- Wipes the last film of dust off hard floors behind a round sweeping robot. The user peels it off to wash or replace it.
- Datum: the robot's centre; y points forward.
- Backing plate: flat, floating, trimmed to the cloth's outline, its face 1.5 mm above the floor.
- Hook-and-loop tape, 1.2 mm thick when closed and sunk flush in the plate's face, joins the two, with the loop half sewn on the cloth: strips of 88 × 10 mm at y = -62.8 and -88.2, and 14 mm dots at (±79, -65).
- Robot's edge: radius 115 mm.
- Two wheels, 20 mm across, with hubs 8.4 mm wide, stand at (±55, -65).
- In front, the dust bin reaches back to y = -51. Behind, air slots start at y = -96.5 and must stay open.
- Only the weight of plate and cloth, 0.15 N, presses on the floor.
- 200,000 a year, plus spares.

With so little pressure the cloth has to be soft and catch dust by its fibres, so I use nonwoven felt, 1.5 mm thick to fill the space under the plate. It is blanked from a roll, which suits both the volume and cheap spares.

The cloth should sweep as wide a path as it can. It runs from y = -56 to -95 inside a radius of 111 mm, which makes it 188 mm wide at the front, over its rounded corners, and keeps it 4 mm inside the robot's edge. It stays 5 mm behind the bin and ends 1.5 mm ahead of the air slots.

Two notches, 14 mm wide and open to the front, pass the wheels with 2.8 mm beside each hub and 1 mm behind the tread. They leave a free corner on each side, which is where the dots hold. All corners are rounded by 2.5 mm, so that none lifts or frays first.

The part in build123d (millimetres):

```python
"""Dust cloth."""

from build123d import *

IDLER_X = 55
IDLER_Y = -65
IDLER_D = 20
IDLER_W = 7
CLOTH_R, CLOTH_FRONT, CLOTH_BACK, CLOTH_T = 111, -56, -95, 1.5
IDLER_SPOTS = [(-IDLER_X, IDLER_Y), (IDLER_X, IDLER_Y)]
CUT = Mode.SUBTRACT


def cloth_plan():
    """Outline of the cloth and its plate, notched round the idlers."""
    with BuildSketch() as plan:
        Circle(CLOTH_R)
        with Locations((0, CLOTH_FRONT)):
            Rectangle(2 * CLOTH_R, CLOTH_FRONT - CLOTH_BACK, align=(Align.CENTER, Align.MAX), mode=Mode.INTERSECT)
        with Locations(*[(x, CLOTH_FRONT) for x, _ in IDLER_SPOTS]):
            Rectangle(IDLER_W + 7, 2 * (CLOTH_FRONT - IDLER_Y + IDLER_D / 2 + 1), mode=CUT)
        fillet(plan.vertices(), 2.5)
    return plan.sketch


plan = cloth_plan()
thickness = CLOTH_T

with BuildPart() as piece:
    extrude(plan, amount=thickness)

result = piece.part
```
